Design the right-hand propeller of a small ducted underwater thruster, 200 a year. Lengths run aft along the axis from a plane 1 mm behind the fixed motor housing.

- It slides over the motor's rotor from behind. The rotor is 36 mm across and ends in a flat face at 25 mm.
- That face has two M3 threads, 10 mm from the axis, and two 4 mm drain holes on a 26 mm circle, at right angles to them. The drains must stay open.
- Motor housing ahead and tail cone behind are both 40 mm across; the cone starts at 28.5 mm. The hub should carry on their line. The cone is hollow, and its open mouth, 35 mm across, has room for screw heads and takes the drains' water.
- Four fixed arms join the motor housing to the duct ahead of the blades. Their rear edges slope aft, from 2 mm ahead of the datum at the housing to 11 mm behind it at the duct. Four fixed vanes behind the blades start at 30.5 mm.
- Duct: bore 85.6 mm at 15 mm, 85 mm at 36 mm, flaring forward.
- Thrust 30 N at 3,000 rpm, motor torque up to 0.35 N m. It also runs astern.
- Fresh and sea water with grit.

For 30 N through the ring between hub and duct, the jet must run at about 2.6 m/s. A pitch of 75 mm advances 3.75 m/s at 3,000 rpm, which leaves room for slip. Three blades, 83 mm across, run about 1 mm clear of the duct. Their sections are plain ellipses, the same at both edges, because the thruster also drives astern. The blades lean aft toward their tips and so pass about 2 mm behind the fixed arms.

Each blade carries about 10 N. Near the hub it is some 19 mm wide and 3.3 mm thick and sees about 6 MPa, which is little for PA12.

The hub is a 40 mm cup, 27 mm long, with a 36.3 mm bore over the rotor and a 2 mm end wall that takes the two screws. Two 4 mm holes line up with the rotor's drains. Seen along the axis the blades don't overlap, so a two-part mould without slides could form them. But its halves would have to meet along the twisted edges and step across the hub between them, and 200 a year won't pay for such a mould, so it is sintered from nylon powder and dyed.

The model, in CadQuery:

```python
"""Right propeller."""

import math
import cadquery as cq

M3_CLEAR = 3.4
THROAT_D = 85
POD_D = 40
RING_D = 36
ROTOR_Z = (20.5, 25)
ROTOR_SCREW_R = 10
DRAIN_D, DRAIN_PCD = 4, 26  # cooling water and grit leave the rotor through its base and the propeller's hub
PROP_D, PROP_PITCH, BLADES, HUB_END = THROAT_D - 2, 75, 3, 27
BLADE = [(16, 16, 3.6, 9), (24, 22, 3, 12.5), (33, 30, 2.4, 16.5), (43, 33, 1.8, 20)]  # radius, chord, thickness, place along the hub


def polar(radius, angle):
    return radius * math.cos(math.radians(angle)), radius * math.sin(math.radians(angle))


def circle_of(pcd, count, first=0):
    return [polar(pcd / 2, first + 360 / count * k) for k in range(count)]


def turned(points):
    """A turned piece from (diameter, z) points."""
    return cq.Workplane("XZ").polyline([(d / 2, z) for d, z in points]).close().revolve(360, (0, 0, 0), (0, 1, 0))


def rod(d, z0, z1, at=((0, 0),)):
    return cq.Workplane("XY", origin=(0, 0, z0)).pushPoints(at).circle(d / 2).extrude(z1 - z0)


def vane(stations):
    """Elliptic sections along x: (radius, chord, thickness, z of the middle, angle to the plane of rotation)."""
    sections = [
        cq.Workplane("YZ", origin=(radius, 0, z)).ellipse(chord / 2, thickness / 2, rotation_angle=angle).val()
        for radius, chord, thickness, z, angle in stations
    ]
    return cq.Workplane(obj=cq.Solid.makeLoft(sections))


ROTOR_SCREWS, ROTOR_DRAINS = circle_of(2 * ROTOR_SCREW_R, 2), circle_of(DRAIN_PCD, 2, 90)
hand = 1

blade = vane([(r, chord, t, z, hand * math.degrees(math.atan(PROP_PITCH / (2 * math.pi * r)))) for r, chord, t, z in BLADE])
blade = blade.intersect(rod(PROP_D, 0, HUB_END))

prop = rod(POD_D, 0, HUB_END)
for k in range(BLADES):
    prop = prop.union(blade.rotate((0, 0, 0), (0, 0, 1), 360 / BLADES * k))

prop = (
    prop
    .cut(turned([(0, -1), (RING_D + 1.1, -1), (RING_D + 1.1, 0), (RING_D + 0.3, 0.6), (RING_D + 0.3, ROTOR_Z[1]), (0, ROTOR_Z[1])]))
    .cut(rod(M3_CLEAR, ROTOR_Z[1], HUB_END, ROTOR_SCREWS))
    .cut(rod(DRAIN_D, ROTOR_Z[1], HUB_END, ROTOR_DRAINS))
)

result = prop
```
